- One of two discs that join hub and rim in a crawler's wheel; this one sits on the vehicle's side.
- Hub: a 39.7 mm spigot, with a 72 mm shoulder that the disc rests on.
- Rim: stainless, 247 mm bore, on the same axis.
- Hub and rim are permanently joined to this disc; the hub is bored true afterwards.
- A 10 mm dowel and its drift must pass through the wheel at 91 mm radius during assembly.
- Load: 5 kN on the wheel, 250 N m peak torque.
- Salt water and paint chips, which must wash out.
- Four per machine, 160 a year.

Flat plate does this job, so the disc is laser cut from 6 mm stainless 316, which welds to hub and rim and stands salt water. No machining follows, because the hub is bored after welding.

The outside is 246.6 mm, 0.2 mm a side smaller than the rim, and the 40 mm bore has 0.15 mm a side on the spigot. Both gaps are small enough to weld and wide enough for a laser edge.

Ten windows leave ten spokes 25 mm wide. Even if a single spoke carried the whole 5 kN, it would see 5,000 / (25 × 6) = 33 MPa. The windows start outside the hub's shoulder and end at 114 mm radius, which leaves a 9.3 mm ring to weld to the rim. At 91 mm radius they are about 30 mm wide, so dowel and drift pass easily. Their corners are rounded by 3 mm.

The part in FreeCAD (millimetres):

```python
"""Inner disc."""

import math
import FreeCAD as App
import Part
from FreeCAD import Vector

RIM_D, RIM_T, DISC_PLAY = 257, 5, 0.2  # the rim is turned true after rolling; the play is a side
DISC_T, SPOKES, SPOKE_W, SPOKE_END_R = 6, 10, 25, 114
HUB_SPIGOT = 40
WINDOW_FILLET = 3


def polar(r, angle):
    return Vector(r * math.cos(angle), r * math.sin(angle), 0)


def window_face():
    half = math.pi / SPOKES
    apex = SPOKE_W / 2 / math.sin(half)
    r = WINDOW_FILLET

    # fillet at the apex
    inner = Vector(apex + r / math.sin(half), 0, 0)
    a1 = inner + polar(r, half + math.pi / 2)
    a2 = inner + polar(r, -half - math.pi / 2)
    a_mid = inner - Vector(r, 0, 0)

    # fillets between the spoke sides and the outer arc
    angle = half - math.asin((SPOKE_W / 2 + r) / (SPOKE_END_R - r))
    outer = polar(SPOKE_END_R - r, angle)
    b1 = outer + polar(r, half + math.pi / 2)
    b_mid = outer + polar(r, (angle + half + math.pi / 2) / 2)
    c1 = polar(SPOKE_END_R, angle)
    b2, b2_mid, c2 = [Vector(p.x, -p.y, 0) for p in (b1, b_mid, c1)]

    edges = [
        Part.LineSegment(a2, b2).toShape(),
        Part.Arc(b2, b2_mid, c2).toShape(),
        Part.Arc(c2, Vector(SPOKE_END_R, 0, 0), c1).toShape(),
        Part.Arc(c1, b_mid, b1).toShape(),
        Part.LineSegment(b1, a1).toShape(),
        Part.Arc(a1, a_mid, a2).toShape(),
    ]
    return Part.Face(Part.Wire(edges))


disc = Part.makeCylinder(RIM_D / 2 - RIM_T - DISC_PLAY, DISC_T)
disc = disc.cut(Part.makeCylinder(HUB_SPIGOT / 2, DISC_T))

window = window_face().extrude(Vector(0, 0, DISC_T))
for i in range(SPOKES):
    disc = disc.cut(window.rotated(Vector(0, 0, 0), Vector(0, 0, 1), (i + 0.5) * 360 / SPOKES))

result = disc
Part.show(result)
```
